A finger must be able to switch an animal-borne battery pack on and off by feel. Your part is the button between that finger and a small latching switch.

Measure from the centre of the pack's front end, with y inward. The cap's face is at y = -2. Its oval bore, 20.8 x 15.8 mm, runs to y = 3.5, and a soft foam ring with an 18.4 x 13.4 mm opening sits in front of the bore. The switch's plunger is 2.5 x 2 mm; its tip is at y = 4.4, 5.9 mm above the centre. It travels 2.5 mm, latches at 1.5 mm and pushes back with 2.5 N. The switch's body begins at y = 12.5. The button mustn't fall out, nor keep the switch from coming fully out. Ten a year, splashed in use.

The oval is 20 x 15 mm, which gives 0.4 mm a side in the bore and stretches the foam ring by 0.8 mm a side, so the ring wipes it. PA12 powder printing suits ten a year, and printing along the travel keeps the oval true.

The edge of the face stands 1.6 mm proud of the cap when out and only 0.1 mm when latched, so a finger can tell the two apart. A 1 mm dome keeps the middle within reach at full travel.

A 23 x 18 mm collar behind the bore keeps the button in. It rests 0.5 mm behind the bore's end, so the switch's own stop sets the outer position. The body is hollow from behind with 1.2 mm walls. A 6 mm stem has a pocket 3.3 mm deep that is glued on the plunger. The plunger sits 5.9 mm off centre, so a push in the middle tends to tilt the button; I'd try the first one for sticking.

CAD program (CadQuery, mm):

```python
"""Power button."""

import cadquery as cq

FIT = 0.2  # clearance a side on printed pieces
LEAD_IN = 0.4  # chamfer on seats and spigots
FLANGE_T = 2
BUTTON_OVAL = (20, 15)
BUTTON_PROUD = 1.6
BUTTON_DOME = 1
BUTTON_WALL = 1.2  # the button is hollow from behind
GUIDE_L = 3.5
COLLAR_OVAL, COLLAR_GAP, COLLAR_T, STEM_D, STEM_L = (23, 18), 0.5, 1.2, 6, 2.5  # the gap lets the switch come fully out
BOARD_T = 1
BOARD_Z = 2.4
BOARD_TOP = BOARD_Z + BOARD_T
SWITCH_AXIS = 2.5
PLUNGER = (2.5, 2)
PLUNGER_Y = 4.4


def across(y):
    """The plane across the travel at y; its normal points out of the pack, to -y."""
    return cq.Workplane("XZ", origin=(0, y, 0))


def oval(size, y0, y1):
    return across(y1).ellipse(size[0] / 2, size[1] / 2).extrude(y1 - y0)


front, collar = -FLANGE_T - BUTTON_PROUD, GUIDE_L + COLLAR_GAP
back = collar + COLLAR_T
z = BOARD_TOP + SWITCH_AXIS

button = across(front)
for share in (1, 0.8, 0.5, 0.15):
    button = button.copyWorkplane(across(front - BUTTON_DOME * (1 - share ** 2))).ellipse(
        share * BUTTON_OVAL[0] / 2, share * BUTTON_OVAL[1] / 2
    )
button = (
    button.loft()
    .union(oval(BUTTON_OVAL, front, collar))
    .union(oval(COLLAR_OVAL, collar, back))
)

hollow = (
    cq.Sketch()
    .ellipse(BUTTON_OVAL[0] / 2 - BUTTON_WALL, BUTTON_OVAL[1] / 2 - BUTTON_WALL)
    .push([(0, z)])
    .circle(STEM_D / 2, mode="s")
    .reset()
)
button = button.cut(across(back).placeSketch(hollow).extrude(back - front - BUTTON_WALL))

stem = across(back + STEM_L).center(0, z).circle(STEM_D / 2).extrude(STEM_L)
socket = (
    across(back + STEM_L)
    .center(0, z)
    .rect(PLUNGER[0] + 2 * FIT, PLUNGER[1] + 2 * FIT)
    .extrude(back + STEM_L - PLUNGER_Y)
)
button = button.union(stem).cut(socket)  # glued on the plunger
button = button.faces(">Y").edges("%LINE").chamfer(LEAD_IN)

result = button
```
